Each of the four fingers of a mechanical hand ends in a metal peg, and needs a soft end that grips jars, boxes and tools without marking them. 4,000 a year.

- The peg is 6 mm in diameter and 7 mm long. It stands on a shoulder 11.4 mm across.
- The finger's length is counted to a point 14 mm beyond that shoulder, and the tip must end there.
- It presses on objects with up to 12 N, at the end or on the side, and is dragged across them.
- It must stay on the peg when pulled, and be replaceable when worn.
- Indoors, wiped with mild cleaners.

Grip and softness call for a rubber. Silicone stands the cleaners and takes a silicone adhesive on the peg, and a worn tip can be cut off and replaced. The tip is compression moulded.

It is a blunt cone, 12 mm across at the shoulder and 11.4 mm near the end. That leaves it 0.3 mm proud of the shoulder all round, so the rubber touches first when the finger meets an object at a slant. Further back the finger's last link stands up to 6.9 mm from the peg's axis on the palm side and 6.7 mm at the flanks, against the tip's 6 mm, so a flat face laid along it also touches metal. What marks easily must be held at a slant, by the tips alone. The end is rounded with a 5 mm radius, so it meets an object at any angle.

The blind hole is 6.1 mm wide and 9 mm deep. The 2 mm beyond the peg gives surplus adhesive somewhere to go. About 3 mm of silicone remains at the sides and 5 mm at the end, where the finger pokes.

The model, in FreeCAD:

```python
"""Finger tip."""

import FreeCAD as App
import Part
from FreeCAD import Vector

FINGER_BUILD = (7, 7, 6, 6)
TIP, TIP_PEG = 14, (6, 7)


def rod(d, z0, z1):
    """A plain cylinder on z."""
    return Part.makeCylinder(d / 2, z1 - z0, Vector(0, 0, z0))


def hollowed(outside, room):
    return outside.cut(room)


def tip_forms(build):
    r = build[3]
    outside = Part.makeCone(r, r - 0.3, TIP)
    top = [e for e in outside.Edges if e.CenterOfMass.z > TIP - 0.01]
    outside = outside.makeFillet(r - 1, top)
    return outside, rod(TIP_PEG[0] + 0.1, 0, TIP_PEG[1] + 2)


build = FINGER_BUILD

result = hollowed(*tip_forms(build))
Part.show(result)
```
